A drive motor with a flat offset gearbox has to hang under a 4 mm acrylic plate in a robot car. With the output shaft's axis as datum, the gearbox has a 12 mm boss there, M3 threads at 11 and 37 mm toward the motor and 11.5 mm above and below, and a motor of 33 mm diameter centred 28 mm away. The plate's underside is 24 mm above the axis. It has M3 holes, from the shaft away from the motor (+) or toward it (-), at +10 and -42, both 8 mm inboard of the gearbox face, and at -2 and -37, both 16 mm inboard; its two notches for squaring the drive are 7.4 mm long, centred at +19.5 and -51.5, and their inboard walls lie in the plane of the gearbox face. At the tread, 32.5 mm below the axis and 21 mm outboard, the wheel brings 10 N upward and 8 N sideways. Indoor use; 4,000 a year.

Two faces at a right angle, one for the gearbox and one for the plate, make this a sheet part: 2 mm mild steel, laser-cut with all its holes, bent once and powder coated.

The sideways 8 N acts 56.5 mm below the plate and the upward 10 N about 20 mm outboard of the sheet. Added together that is 652 N mm on a 62 mm wide upright, or 652 / 41 = 16 MPa, so strength is ample.

The screw holes have clearance, so they can't set the wheel's direction. Two tabs do that. They rise in the plane of the upright, 71 mm apart, and push home in the plate's notches. They stand outside the bend, parted from it by 2 mm reliefs, so bending doesn't pull them out of line. They reach 3.5 mm up and have chamfered tips to find the notches.

The gearbox's boss sits in a 12.4 mm hole, with 3.4 mm holes for its four screws.

The part in OpenSCAD (millimetres):

```openscad
/* Motor bracket. In the gearmotor's frame: the gearbox bears on z = 0, the foot lies overhead at +y. */

$fn = 96;
eps = 0.01;

SIDES = [-1, 1];
M3_CLEAR = 3.4;
TYRE_D = 65;
AXLE_Z = TYRE_D / 2;
PLATE_T = 4;
STANDOFF_L = 50;
POST_L = 24;
SPACER_L = 10;
LOWER_TOP = AXLE_Z - POST_L / 2;
DECK_Z = LOWER_TOP + STANDOFF_L;
MOTOR_PLATE_TOP = DECK_Z - SPACER_L;
MOTOR_PLATE_Z = MOTOR_PLATE_TOP - PLATE_T;

function corners(centre, width, length) =
    [for (i = SIDES, j = SIDES) centre + [i * width / 2, j * length / 2]];

GEARBOX_HOLES = corners([-24, 0], 26, 23);
SHEET_T = 2;
BEND_R = 2;
MOTOR_BRACKET_SPAN = [-47, 15];
MOTOR_BRACKET_DROP = 16.5;
MOTOR_BRACKET_FOOT = 21;
MOTOR_BRACKET_R = 5;
MOTOR_BRACKET_TOP = MOTOR_PLATE_Z - AXLE_Z;
MOTOR_FOOT_HOLES = [[10, 8], [-2, 16], [-37, 16], [-42, 8]];  // along the bracket, and inboard of the gearbox face
BOSS_HOLE_D = 12.4;
// two tabs, pushed home in the motor plate's notches, square the axle
TAB_W = 5;
TAB_H = 3.5;
TAB_ROOT = 6;
TAB_RELIEF = 2;
TAB_LEAD_IN = 1;

function arc(centre, r, angles) = [for (a = angles) centre + r * [cos(a), sin(a)]];

// A bent angle with its outer corner at the origin, its foot along x and its upright along y.
module angle_section(foot, upright) {
    bend = [BEND_R + SHEET_T, BEND_R + SHEET_T];
    polygon(concat(
        arc(bend, BEND_R + SHEET_T, [180:3.75:270]),
        [[foot, 0], [foot, SHEET_T]],
        arc(bend, BEND_R, [270:-3.75:180]),
        [[SHEET_T, upright], [0, upright]]
    ));
}

// One at each end of the upright, parted from the bend by a relief.
module motor_bracket_tabs() {
    relief_foot = MOTOR_BRACKET_TOP - BEND_R - SHEET_T - TAB_RELIEF;
    top = MOTOR_BRACKET_TOP + TAB_H;
    root = relief_foot - TAB_ROOT;
    for (i = [0, 1]) {
        end = MOTOR_BRACKET_SPAN[i];
        way = SIDES[i];
        inner = end + way * TAB_RELIEF;
        outer = end + way * (TAB_RELIEF + TAB_W);
        polygon([
            [end - way * eps, root - TAB_W],
            [end, root - TAB_W],
            [outer, root],
            [outer, top - TAB_LEAD_IN],
            [outer - way * TAB_LEAD_IN, top],
            [inner + way * TAB_LEAD_IN, top],
            [inner, top - TAB_LEAD_IN],
            [inner, relief_foot],
            [end - way * eps, relief_foot]
        ]);
    }
}

// The waste outside a rounded corner at the origin, through the sheet.
module corner_waste(r) {
    translate([0, 0, -eps])
        linear_extrude(SHEET_T + 2 * eps)
            difference() {
                translate([-eps, -eps]) square(r + eps);
                translate([r, r]) circle(r);
            }
}

module bent_sheet() {
    start = MOTOR_BRACKET_SPAN[0];
    end = MOTOR_BRACKET_SPAN[1];
    difference() {
        translate([end, MOTOR_BRACKET_TOP, SHEET_T])
            rotate([0, 90, 180])
                linear_extrude(end - start)
                    angle_section(MOTOR_BRACKET_FOOT + SHEET_T, MOTOR_BRACKET_TOP + MOTOR_BRACKET_DROP);
        for (i = [0, 1]) {
            // upright
            translate([MOTOR_BRACKET_SPAN[i], -MOTOR_BRACKET_DROP, 0])
                mirror([i, 0, 0])
                    corner_waste(MOTOR_BRACKET_R);
            // foot
            translate([MOTOR_BRACKET_SPAN[i], MOTOR_BRACKET_TOP, -MOTOR_BRACKET_FOOT])
                mirror([i, 0, 0])
                    rotate([90, 0, 0])
                        corner_waste(MOTOR_BRACKET_R);
        }
    }
}

module motor_bracket() {
    difference() {
        union() {
            bent_sheet();
            linear_extrude(SHEET_T) motor_bracket_tabs();
        }
        translate([0, 0, -eps])
            cylinder(d = BOSS_HOLE_D, h = SHEET_T + 2 * eps);
        for (p = GEARBOX_HOLES)
            translate([p[0], p[1], -eps])
                cylinder(d = M3_CLEAR, h = SHEET_T + 2 * eps);
        for (p = MOTOR_FOOT_HOLES)
            translate([p[0], MOTOR_BRACKET_TOP + eps, -p[1]])
                rotate([90, 0, 0])
                    cylinder(d = M3_CLEAR, h = SHEET_T + 1);
    }
}

motor_bracket();
```
